Please design the left-hand long wall of a tray that swings out of a sewing box on parallel links. Datum: the middle of its lower edge, with x negative toward the tray's outer end.

- Pivots: three sleeve nuts, pressed in from inside, at (-13.3, 29.7), (45.7, 29.7) and (-64.5, 39.0) mm. The barrel is 4 mm across and 11 mm long under its head. Outside the wall it carries a 0.5 mm washer and a 2 mm link, which needs 0.5 mm of side play.
- End walls: outer faces 169 mm apart, 55 mm high. Each offers four fingers 5.3 mm high and 8 mm long, centred 8.1, 18.9, 29.7 and 40.5 mm up.
- Bottom: a 160 x 191 x 3 mm panel with 3.5 mm corners, within the lower edge; the tray is 200 mm wide outside.

Worst load: 250 N at the first pivot, 140 N at the others. Indoor use; 6,000 a year.

The pivots fix the thickness: 11 - 0.5 - 2 - 0.5 leaves 8 mm of wall. In beech, the worst pivot bears 250/(4 x 8) = 8 MPa on average. But the link pulls outside the wall, up to 4 + 0.5 + 0.5 + 1 = 6 mm from its middle, and the tilting barrel raises this to 250/(4 x 8) x (1 + 6 x 6/8) = 43 MPa at the outer face. Beech crushes under so thin a barrel at about 50 MPa, so it holds without a metal plate, but with little to spare.

The wall is sawn from planed strip to 169 x 55 mm with the grain lengthwise, then rebated and fingered on edge. A jig drills the three bores, since their spacing decides whether the tray stays level. They are 3.9 mm, so the 4 mm barrels press in. The one nearest an end keeps 10 mm of wood to the finger notches.

Four notches of 5.5 mm take the 5.3 mm fingers with room for glue. The rebate is 4 mm wide, 3.3 mm deep and 161 mm long, with 3.5 mm corners like the panel's. It stops 4 mm short of each end, so it does not show at the corners of the tray.

The model, in CadQuery:

```python
"""Middle side left."""

from math import cos, radians, sin
import cadquery as cq

box_l = 340
box_z = 295
base_h, tray_h, tray_l = 63, 55, 169
wall_t, wall_r = 8, 1
finger, finger_slot = 5.4, 5.5
tray_slots = 4
rebate_w, rebate_h, rebate_r = 4, 3.3, 3.5  # the bottoms lie just within the walls' lower edges
middle_z = box_z + base_h
tray_x = (box_l - tray_l) / 2
link_pitch, link_angle = 70, 43  # the back has the same links as the front
pivot_x, pivot_z = 150, 45  # foot of the long link, from the middle of the base's lower edge
lower_offset, upper_offset = 59, 57  # the short links start this far inboard of it, and above it
bush_seat = 3.9
run, rise = link_pitch * cos(radians(link_angle)), link_pitch * sin(radians(link_angle))
long_pivots = [(i * run - pivot_x, box_z + pivot_z + i * rise) for i in range(3)]
lower_pivots = [(x + lower_offset, z) for x, z in long_pivots[:2]]
upper_pivots = [(x, z + upper_offset) for x, z in long_pivots[:2]]
middle_pivots = [long_pivots[1], lower_pivots[1], upper_pivots[0]]


def side_notches(slots):
    """Lower and upper edge of each gap between the fingers of a side wall."""
    middles = [(2 * i + 1.5) * finger for i in range(slots)]
    return [(z - finger_slot / 2, z + finger_slot / 2) for z in middles]


def on_wall(pivots, x0, z0):
    """Pivots, measured from the middle of a wall's lower edge."""
    return [(x - x0, z - z0) for x, z in pivots]


middle_holes = on_wall(middle_pivots, -tray_x, middle_z)


def wall(length, height, notches, pivots=()):
    """A finger-jointed wall with a rebate for the bottom; its outer face is y = 0."""
    part = (
        cq.Workplane("XY")
        .box(length, wall_t, height, centered=(True, False, False))
        .edges("|X")
        .fillet(wall_r)
    )
    for low, high in notches:
        part = part.cut(
            cq.Workplane("XZ")
            .pushPoints([(-length / 2, (low + high) / 2), (length / 2, (low + high) / 2)])
            .rect(2 * wall_t, high - low)
            .extrude(-wall_t)
        )
    rebate = (
        cq.Workplane("XY")
        .box(length - 2 * (wall_t - rebate_w), 2 * wall_t, rebate_h, centered=(True, True, False))
        .edges("|Z")
        .fillet(rebate_r)
        .translate((0, 2 * wall_t - rebate_w, 0))
    )
    part = part.cut(rebate)
    if pivots:
        part = part.cut(
            cq.Workplane("XZ").pushPoints(pivots).circle(bush_seat / 2).extrude(-wall_t)
        )
    return part


hand = 1

result = wall(tray_l, tray_h, side_notches(tray_slots), [(hand * x, z) for x, z in middle_holes])
```
